A robot's wheel arm rocks by ±5° on this pin, which must come out from the outboard side so that the arm can be dropped for service. Start from the inboard lug's face toward the arm: that lug is 12 mm thick and tapped M10. The arm turns on two bronze bushes of 16 mm bore, each 16 mm long, in the 34.8 mm that follow. Next comes the outboard lug, 5 mm thick with a 16 mm bore. Beyond it 58 mm are free up to the robot's side skirt, which is taken off before the pin is drawn. The arm needs 0.4 mm of side play on each side, which tightening must not take away. A sill can load the pivot with 3,000 N. The room is dry, and nobody will grease it. 1,200 pins are needed a year.

Tightening must not squeeze the fork, so this is a shoulder bolt. Its shank is 40.8 mm long and seats on the tapped lug, while the head stops 1 mm short of the outboard lug.

The shank is 15.94 mm, which leaves 0.06 mm in the bushes. Their pressure is 3,000/(2 x 16 x 16) = 6 MPa. Taken as a beam of 43 mm with the load in the middle, the shank sees about 81 MPa.

The weakest section is the 7.7 mm relief behind the M10 thread. Tightened to 23 N m, the thread pulls with about 11.5 kN, or 247 MPa there. The twist of tightening brings this to about 330 MPa, which drawn C45 bar bears. Friction under the shoulder then carries the lug's 1,500 N. So short a bolt loses preload easily, so its thread is set with threadlocker.

It is turned from 22 mm hexagon bar, which gives the head for nothing, and zinc-plated.

The part in CadQuery (millimetres):

```python
"""Pivot pin. A shoulder bolt, driven from outboard: with it out and the arm's leads unplugged, the wheel arm comes down whole.
z = 0 is the underside of the head, and +Z points outboard; the inboard lug's face toward the arm is at z = -40.8."""

import math

import cadquery as cq

PIN_D, PIN_PLAY, PIN_THREAD, PIN_TAIL, PIN_AF, PIN_HEAD, PIN_RELIEF = 16, 0.06, 10, 13, 22, 7, (7.7, 3)
SLEEVE_LENGTH = 30
BUSH_FLANGE = 2
LUG_T = 5
SIDE_PLAY = 0.4
HEAD_GAP = 1
LUG_GAP = SLEEVE_LENGTH + 2 * (BUSH_FLANGE + SIDE_PLAY)
PIN_LENGTH = LUG_GAP + LUG_T + HEAD_GAP  # to the shoulder, which seats on the tapped inner lug


def turned(points):
    """A half section of (diameter, z) corners, revolved about Z."""
    return cq.Workplane("XZ").polyline([(d / 2, z) for d, z in points]).close().revolve(360, (0, 0, 0), (0, 1, 0))


PIN_END, PIN_NECK = -PIN_LENGTH - PIN_TAIL, -PIN_LENGTH - PIN_RELIEF[1]  # the thread runs out at the neck
PIN_PROFILE = [(PIN_THREAD - 3, PIN_END), (PIN_THREAD, PIN_END + 1.5), (PIN_THREAD, PIN_NECK), (PIN_RELIEF[0], PIN_NECK), (PIN_RELIEF[0], -PIN_LENGTH),
               (PIN_D - PIN_PLAY - 2, -PIN_LENGTH), (PIN_D - PIN_PLAY, 1 - PIN_LENGTH), (PIN_D - PIN_PLAY, 0)]

pin = (
    cq.Workplane("XY")
    .polygon(6, PIN_AF / math.cos(math.pi / 6))
    .extrude(PIN_HEAD)
    .union(turned([(0, PIN_END), *PIN_PROFILE, (0, 0)]))
)

result = pin
```
